Two carriages on a cutting gantry each need a roof over the space behind their front plate. It rests on two 2 mm side sheets, 180 mm apart inside, to which it is welded, and on the front plate's upper edge. Measured from the middle of the front edge, it must reach 345 mm back. A cable chain is bolted on with two M5 screws, 189 and 281 mm back: 60 mm to the right on one carriage, 60 mm to the left on the other. Its cables go down inside. One carriage also carries a 2.2 kg valve block on two M5 screws, 90 mm back and ±50 mm across. A motor ends 10 mm below the roof. Spatter falls on it; 200 a year.

One piece can serve both carriages if it has the holes of both. It therefore has chain holes on the left and on the right, and the valve block's two holes on every one. The unused threads cost less than a second part number.

The top is 5 mm S235, laser cut to 184 x 345 mm, so that it covers the edges of the side sheets. Thinner sheet would carry the load, but 5 mm takes six turns of an M5 thread. Nuts would have to be held from below, among the cables.

An opening of 80 x 110 mm between the chain holes lets the cables down. Its corners are rounded to 15 mm. It begins 165 mm from the front, well behind the valve block. The top is tapped, welded to its sides and powder coated with them.

CAD program (CadQuery, mm):

```python
"""Hood top. Its underside is on z = 0 and y points back; the middle of its front edge is at x = 0, y = -220."""

import cadquery as cq

sheet = 2
beam_s = 300
beam_front = -beam_s / 2
guide_seat = (40, 15)
guide_y = beam_front - guide_seat[1]
station_xs = (-1020, -1620)  # plasma, flame
block_h = 40
plate_w = 180
plate_t = 15
plate_back = guide_y - block_h
plate_front = plate_back - plate_t
hood_t = 5
hood_back = (40, 125)
valve_block_y = -130
valve_block_screws = [(-50, 0), (50, 0)]
chain_y = 15
chain_foot = 20
loop_xs = (660, -1840)
plasma_chain_w = 120
plasma_chain_moving = 1600


def chain_screws(chain_w):
    return [side * (chain_w / 2 - 14) for side in (-1, 1)]


hood_chain_x = loop_xs[0] - plasma_chain_moving - chain_foot - station_xs[0]

half = plate_w / 2 + sheet

# cables from the chain
cable_window = (
    cq.Workplane("XY", origin=(0, chain_y - 70, 0))
    .box(80, 110, hood_t, centered=(True, False, False))
    .edges("|Z")
    .fillet(15)
)

result = (
    cq.Workplane("XY", origin=(0, plate_front, 0))
    .box(2 * half, hood_back[1] - plate_front, hood_t, centered=(True, False, False))
    .faces(">Z")
    .workplane(origin=(0, 0, hood_t))
    .pushPoints([(x, chain_y + y) for x in (-hood_chain_x, hood_chain_x) for y in chain_screws(plasma_chain_w)])
    .hole(5)
    .faces(">Z")
    .workplane(origin=(0, valve_block_y, hood_t))
    .pushPoints(valve_block_screws)
    .hole(5)
    .cut(cable_window)
)
```
